Four struts a year connect the suspension pivots of a rover to its steering axes, which lie 416 mm apart along each strut.

At the pivot's end the strut enters a 34.5 mm bore from 33 to 78 mm from the pivot. Two M5 bolts cross it horizontally, at 46 and 67 mm. At the wheel's end it enters another 34.5 mm bore, from 116 to 52 mm before the steering axis. Two vertical sleeves of 9 mm cross it there, 68 and 100 mm before the axis, and must fit without play. Both bores are finished, so the strut has to fit them whatever stock it comes from.

The wheel pushes up with 260 N at the steering axis. Ground friction adds 200 N in any level direction, 461 mm below the strut. Keep it light.

The load can bend the strut in every direction, so I use a round tube: aluminium, 35 × 2 mm, sawn to 331 mm.

Drawn tube varies too much for a finished bore. Both ends are turned to 34.45 mm, which leaves 0.05 mm of play in the 34.5 mm seats. The turning runs 1 mm past each seat and has a chamfered lead-in.

Turning thins the wall to 1.7 mm, so I check there. At the pivot's seat the moment is 260 × 0.338 + 200 × 0.461 = 180 N m, or 130 MPa. At the inner sleeve only 118 N m acts, but two 9 mm holes cut the top and bottom of the tube, and the stress is again about 130 MPa. The alloy yields near 276.

The M5 holes are plain 5.5 mm and lie level, where vertical bending stresses the tube least. The sleeve holes are reamed to 9 mm. All are drilled in a jig, which keeps the two pairs square to each other.

The model, in FreeCAD:

```python
"""Rocker tube. Along z from its pivot end, which lies 33 mm from the pivot; x is up."""

import FreeCAD as App
import Part
from FreeCAD import Vector
from math import cos, radians

CLEAR = {2: 2.4, 3: 3.4, 4: 4.5, 5: 5.5, 6: 6.6, 8: 9}  # ISO 273 clearance holes
LEAD_IN = 0.5
SLIP = 0.05
WHEELBASE = 800
SPLAY = 16  # each rocker tube leans this far outward in plan
ROCKER_REACH = WHEELBASE / 2 / cos(radians(SPLAY))
SOCKET_X = (52, 116)
SOCKET_BOLTS = (68, 100)
SLEEVE_D = 9
ROCKER_TUBE_D, ROCKER_TUBE_WALL = 35, 2
TUBE_SEAT_D, TUBE_RUN_OUT = 34.5, 1  # the tube's ends are turned for bored seats, and so much further than they enter
FORK_X = (33, 78)
FORK_BOLTS = (46, 67)
ROCKER_TUBE_L = round(ROCKER_REACH - FORK_X[0] - SOCKET_X[0])
X = Vector(1, 0, 0)
Y = Vector(0, 1, 0)


def drill(shape, points, way, diameter, depth):
    return shape.cut([Part.makeCylinder(diameter / 2, depth, Vector(*point), way) for point in points])


def lathe(*profile):
    """Revolves a half section, given as (diameter, z), about z."""
    points = [Vector(d / 2, 0, z) for d, z in profile]
    face = Part.Face(Part.makePolygon(points + points[:1]))
    return face.revolve(Vector(0, 0, 0), Vector(0, 0, 1), 360)


def end(seat):
    length = seat[1] - seat[0]
    return [
        (bore, 0),
        (turned - 2 * LEAD_IN, 0),
        (turned, LEAD_IN),
        (turned, length + TUBE_RUN_OUT),
        (ROCKER_TUBE_D, length + 2 * TUBE_RUN_OUT),
    ]


r, bore, turned = ROCKER_TUBE_D / 2, ROCKER_TUBE_D - 2 * ROCKER_TUBE_WALL, TUBE_SEAT_D - SLIP
tube = lathe(*end(FORK_X), *((d, ROCKER_TUBE_L - z) for d, z in end(SOCKET_X)[::-1]))
tube = drill(tube, [(0, r, bolt - FORK_X[0]) for bolt in FORK_BOLTS], -Y, CLEAR[5], 2 * r)
tube = drill(tube, [(r, 0, ROCKER_REACH - FORK_X[0] - bolt) for bolt in SOCKET_BOLTS], -X, SLEEVE_D, 2 * r)

result = tube
Part.show(result)
```
